Over the motor and tank of a mobile power station there must be a removable cover against rain.

- Datum: the frame's front left corner, outside; x to the right, y to the rear, in mm.
- The bay reaches to x = 660 and y = 1,000. Frame tubes 40 wide support the cover at the front, left and rear. The right side is open to a reel.
- The two left corners hold 40 mm square post caps, level with the tubes. The front one carries a lashing eye over its middle, 45 wide, which must stay free.
- M8 threaded inserts in the frame: (20, 270), (20, 730), (200, 980), (560, 980).
- No one stands on it. One person lifts it off for service.
- Visible, painted, outdoors. 40 a year.

One person takes this off, so weight counts. A sheet of 2 mm DC01 for the whole bay weighs about 0.656 m² x 15.7 = 10.3 kg, and 10.6 with its fold; 3 mm would make it 16. Supported on three sides and carrying only rain, 2 mm is strong enough. The open right edge is its softest place. It spans 920 mm between the tubes, and left flat it would sag up to 7 mm under the sheet's own weight (0.0097 x 154 N/m² x 0.92⁴ m⁴ / 154 N m), which shows. So that edge has a fold, 20 mm down, from y = 46 to y = 954, which stays 6 mm clear of the tubes. A slit at each end lets it bend. With 40 mm of the sheet beside it, the fold is an angle of 4,600 mm⁴, or 966 N m². It carries half the sheet's width and itself, 51 N/m, and sags 5 x 51 N/m x 0.92⁴ m⁴ / (384 x 966 N m²) = 0.5 mm.

The outline is the bay's rectangle with a 46 mm square taken out of both left corners. That leaves 6 mm round each post cap and 3.5 mm beside the lashing eye, so the panel lifts straight up with the eye in place. Both corners are alike, though only one has an eye. In a plain notch, a 6 mm square at the inner corner would lie beyond cap and tubes, and let rain into the bay. So the sheet fills that corner with a chamfer of 17 mm at 45 degrees. It then laps the cap, and still clears the eye by 2 mm.

Five 9 mm holes meet the inserts with 1 mm of play for the frame's weld errors. The four inserts given lie at the left and rear. They alone would not hold the front edge down, and a wind of 16 m/s can lift the sheet's 154 N/m². So the fifth hole lies over the front tube, at (560, 20), and the frame's designer is asked for an M8 insert under it, like the other four. But for the fold at the right edge, it is all laser cutting. Its edges are broken on the router while it is still flat, because powder runs thin on a sharp edge and hands hold it there. Corners are rounded to 2 mm.

CAD program (CadQuery, mm):

```python
"""Roof panel."""

import cadquery as cq

CLEAR = {3: 3.4, 4: 4.5, 5: 5.5, 6: 6.6, 8: 9, 10: 11, 12: 13.5, 16: 17.5}  # clearance holes
DEPTH = 1000
TUBE = 40
MID_X = 640
PANEL_T = 2
FOOT_YS = (270, 730)
ROOF_SCREWS = [200, 560]
NOTCH_FILL = 17  # chamfer of sheet in each notch's inner corner: it laps the post's cap, and keeps rain out
FOLD_H, FOLD_SLIT = 20, (5, 2)  # the right edge's fold, down from the tubes' top; the slit at each of its ends: depth, width

SILL_X = MID_X + TUBE / 2
ROOF_PANEL_SCREWS = [(TUBE / 2, y) for y in FOOT_YS] + [(x, DEPTH - TUBE / 2) for x in ROOF_SCREWS]
ROOF_PANEL_SCREWS += [(ROOF_SCREWS[-1], TUBE / 2)]  # it holds the front edge down

gap = TUBE + 6  # round the posts' caps, and to the fold's ends
cut, bend, slit = gap - NOTCH_FILL, SILL_X - FOLD_SLIT[0], gap - FOLD_SLIT[1]
right = [(SILL_X, 0), (SILL_X, slit), (bend, slit), (bend, DEPTH - slit), (SILL_X, DEPTH - slit), (SILL_X, DEPTH)]
rear_notch = [(gap, DEPTH), (gap, DEPTH - cut), (cut, DEPTH - gap), (0, DEPTH - gap)]
front_notch = [(0, gap), (cut, gap), (gap, cut), (gap, 0)]

panel = (
    cq.Workplane("XY")
    .polyline(right + rear_notch + front_notch)
    .close()
    .extrude(PANEL_T)
    .edges("|Z")
    .filter(lambda e: abs(e.Center().x - bend) > 0.01)  # the slits' inner corners stay sharp
    .fillet(2)
    .faces(">Z")
    .workplane(origin=(0, 0, PANEL_T))
    .pushPoints(ROOF_PANEL_SCREWS)
    .hole(CLEAR[8])
)

# The fold's section, in (x, z), with an inner radius of the sheet's thickness
inside = SILL_X - PANEL_T
fold = (
    cq.Workplane("XZ", origin=(0, gap, 0))
    .moveTo(bend, 0)
    .lineTo(inside - PANEL_T, 0)
    .tangentArcPoint((inside, -PANEL_T), relative=False)
    .lineTo(inside, -FOLD_H)
    .lineTo(SILL_X, -FOLD_H)
    .lineTo(SILL_X, -PANEL_T)
    .tangentArcPoint((inside - PANEL_T, PANEL_T), relative=False)
    .lineTo(bend, PANEL_T)
    .close()
    .extrude(-(DEPTH - 2 * gap))
    .edges("|X")
    .edges("<Z")
    .fillet(2)  # the fold's lower corners
)

result = panel.union(fold)
```
